Between a robot's shoulder motor and its reducer goes one flange that centres both and keeps the reducer's grease out of the motor. Take the motor's face as datum.

The motor has a 110 pilot, 5 high, and four M8 screws on a 145 circle at 45°. The reducer seats 26 above the datum, with a 151 pilot 6 high and sixteen 9 mm holes on a 170 circle from 0°; its flange is 186 across and 22 thick. The cast turret has a 186 bore and an M8 thread behind each of those holes, except the four at 45° behind the motor's corners. A 35 mm input shaft passes through.

Grease leaves the reducer at radius 61 and 56.25°, and must reach a drain plug in the rim at the same angle, 10 above the datum, where a 12 mm hole through the turret's wall gives access to it. Peak torque is 1.5 kN m. Build 300 a year.

Concentricity decides this piece, because motor shaft and reducer share one input gear. It is turned in 6061-T6, with rim, reducer pilot and seal seat cut in one chucking. The motor's 110 bore lies in the other face, so it is cut in a second chucking, in soft jaws bored to the rim, and must run true to the reducer pilot within 0.03. Then the piece is drilled.

The disc is 185.9 across, 0.1 under the turret's bore, and 26 thick. A 35 × 52 × 7 lip seal sits in a 52 mm seat against a shoulder bored 39.

Twelve plain holes let long M8 screws clamp reducer and adapter to the turret together. At 17 kN each and friction of 0.15 they hold 12 × 17,000 × 0.15 × 0.085 = 2.6 kN m against 1.5. The other four positions have M8 threads, 15 deep, which also hold reducer and adapter together as a unit before fitting.

The drain is a 4 mm hole down from the reducer, meeting a 5 mm hole from the rim with an M8 thread for the plug. At 56.25° it runs midway between two screws.

The model, in CadQuery:

```python
"""Shoulder adapter."""

import math
import cadquery as cq

LEAD_IN = 0.6  # chamfer at the mouth of a seat
WIDE_FIT = 0.1  # a turned adapter in a milled seat over 100 is so much under its bore
PITCH = {8: 1.25}
CLEARANCE = {8: 9}


def polar(radius, angle):
    return radius * math.cos(math.radians(angle)), radius * math.sin(math.radians(angle))


def bolt_circle(diameter, count, start=0):
    return [polar(diameter / 2, start + 360 * k / count) for k in range(count)]


def drilled(plane, spots, profile):
    """Tools for holes that go down from a plane, from their profile (radius, level)."""
    tool = cq.Workplane("XZ").polyline(profile).close().revolve(360, (0, 0), (0, 1)).val()
    return cq.Workplane(plane).pushPoints(spots).eachpoint(lambda place: tool.moved(place), True)


def blind(plane, spots, d, depth):
    r = d / 2
    tip = -depth - r * math.tan(math.radians(31))
    return drilled(plane, spots, [(0, 0), (r, 0), (r, -depth), (0, tip)])


def tapped(plane, spots, d, depth):
    """A thread's hole, with the core drilled three pitches deeper."""
    r, core = d / 2, round(d - PITCH[d] + 0.01, 1) / 2
    end = -depth - 3 * PITCH[d]
    tip = end - core * math.tan(math.radians(20))
    return drilled(plane, spots, [(0, 0), (r, 0), (r, -depth), (core, -depth), (core, end), (0, tip)])


# 2 kW servo motor, on z = 0
SERVO_PILOT, SERVO_PILOT_HIGH = 110, 5
SERVO_CIRCLE, SERVO_SCREW = 145, 8

# two-stage cycloidal reducer, size 60
REDUCER_FLANGE, REDUCER_FLANGE_THICK = 186, 22
REDUCER_CIRCLE, REDUCER_SCREW = 170, 8
REDUCER_BODY, REDUCER_PILOT_HIGH, REDUCER_HEIGHT = 151, 6, 60
REDUCER_OUTPUT, REDUCER_INPUT = 132, 35
REDUCER_DRAIN = 56.25  # the angle of its grease outlet

DRAIN_WAY = 5
DRIVE_2 = 2
OUTPUT_2 = 88
SEAL_SEAT = 8
SEAL = 52

thick = OUTPUT_2 - REDUCER_HEIGHT - DRIVE_2
floor = thick - REDUCER_PILOT_HIGH - 0.5
pilot_floor = SERVO_PILOT_HIGH + 0.5

rim = (REDUCER_FLANGE - WIDE_FIT) / 2
body = REDUCER_BODY / 2
seal = SEAL / 2
bore = (REDUCER_INPUT + 4) / 2
pilot = SERVO_PILOT / 2

# The flange between the motor and its reducer; it carries the lip seal.
adapter = (
    cq.Workplane("XZ")
    .polyline([
        (rim - LEAD_IN, 0), (rim, LEAD_IN),
        (rim, thick - LEAD_IN), (rim - LEAD_IN, thick),
        (body + LEAD_IN, thick), (body, thick - LEAD_IN),
        (body, floor),
        (seal + LEAD_IN, floor), (seal, floor - LEAD_IN),
        (seal, SEAL_SEAT),
        (bore + LEAD_IN, SEAL_SEAT), (bore, SEAL_SEAT - LEAD_IN),
        (bore, pilot_floor + LEAD_IN), (bore + LEAD_IN, pilot_floor),
        (pilot, pilot_floor),
        (pilot, LEAD_IN), (pilot + LEAD_IN, 0),
    ])
    .close()
    .revolve(360, (0, 0), (0, 1))
)

top = cq.Plane((0, 0, thick), (1, 0, 0), (0, 0, 1))
bottom = cq.Plane((0, 0, 0), (1, 0, 0), (0, 0, -1))

# Of a flange's sixteen screws twelve go into the casting; the four behind the motor's corners end in the adapter.
screws = bolt_circle(REDUCER_CIRCLE, 16)
long_screws = [at for k, at in enumerate(screws) if k % 4 != 2]
short_screws = [at for k, at in enumerate(screws) if k % 4 == 2]

adapter = (
    adapter
    .cut(cq.Workplane("XY").pushPoints(long_screws).circle(CLEARANCE[REDUCER_SCREW] / 2).extrude(thick))
    .cut(tapped(top, short_screws, REDUCER_SCREW, 15))
    .cut(tapped(bottom, bolt_circle(SERVO_CIRCLE, 4, 45), SERVO_SCREW, SERVO_SCREW + 5))
)

# The grease's way out: from behind the reducer to a plug in the rim.
drain_radius = REDUCER_OUTPUT / 2 - 5
drain_level = REDUCER_FLANGE_THICK / 2 - 1
plug_radius = REDUCER_FLANGE / 2
plug = cq.Plane(
    (*polar(plug_radius, REDUCER_DRAIN), drain_level),
    (0, 0, 1),
    (*polar(1, REDUCER_DRAIN), 0),
)
behind_reducer = cq.Plane((0, 0, floor), (1, 0, 0), (0, 0, 1))

result = (
    adapter
    .cut(tapped(plug, [(0, 0)], 8, 11))
    .cut(blind(plug, [(0, 0)], DRAIN_WAY, plug_radius - drain_radius + 7))
    .cut(blind(behind_reducer, [polar(drain_radius, REDUCER_DRAIN)], DRAIN_WAY - 1, floor - drain_level))
)
```
